A pump impeller spins at 3,200 rpm on a fixed ceramic spindle, and this part is its bearing. Seawater is the only lubricant.

The spindle is 5.93 mm across, ground alumina. It carries two alumina thrust washers of 12 mm diameter, whose facing sides are 34.5 mm apart. The impeller must float between them by 0.3 to 1 mm, and only the bearing may touch them. Suction presses it on the front washer with about 25 N.

Glass-filled polypropylene is moulded round the part to form the impeller's hub, 33 mm long. The two must never turn or slide against each other. A ring magnet with a 16 mm bore surrounds the hub, so there is room for a bearing and a sound layer of plastic, no more.

Water films are thin, so the bearing must tolerate rubbing. Graphite runs well on ground alumina and does not corrode in seawater. It is turned from bar, with bore, outside and grooves cut together so that they share one axis.

The 6 mm bore gives 0.07 mm of play on the spindle. The length of 34 mm leaves 0.5 mm of float between the washers. It also stands 0.5 mm proud of the plastic at each end, so graphite alone meets the ceramic. With the bore's mouths chamfered by 0.6 mm, each end face has about 38 mm². The 25 N thrust then makes 0.66 MPa.

The outside is 10 mm, which leaves 3 mm for plastic inside the magnet. Two grooves, 1.5 mm wide and 0.6 mm deep, fill with plastic during moulding and stop the bushing from sliding. Against turning it relies on the plastic's grip as it shrinks.

The model, in CadQuery:

```python
"""Bushing."""

import cadquery as cq

HUB_H = 8
STEM_L = 25
BUSH_D, BUSH_BORE, BUSH_PROUD, BUSH_CHAMFER = 10, 6, 0.5, 0.6
GROOVE_D, GROOVE_W, GROOVES = 8.8, 1.5, (6, 18)  # the impeller's stem keys into the bushing
BUSH_L = STEM_L + HUB_H + 2 * BUSH_PROUD


def ring(outside, bore, length):
    return cq.Workplane("XY").circle(outside / 2).circle(bore / 2).extrude(length)


bushing = (
    ring(BUSH_D, BUSH_BORE, BUSH_L)
    .edges("%CIRCLE")
    .edges(cq.selectors.RadiusNthSelector(0))
    .chamfer(BUSH_CHAMFER)
)
for z in GROOVES:
    bushing = bushing.cut(ring(BUSH_D, GROOVE_D, GROOVE_W).translate((0, 0, z)))

result = bushing
```
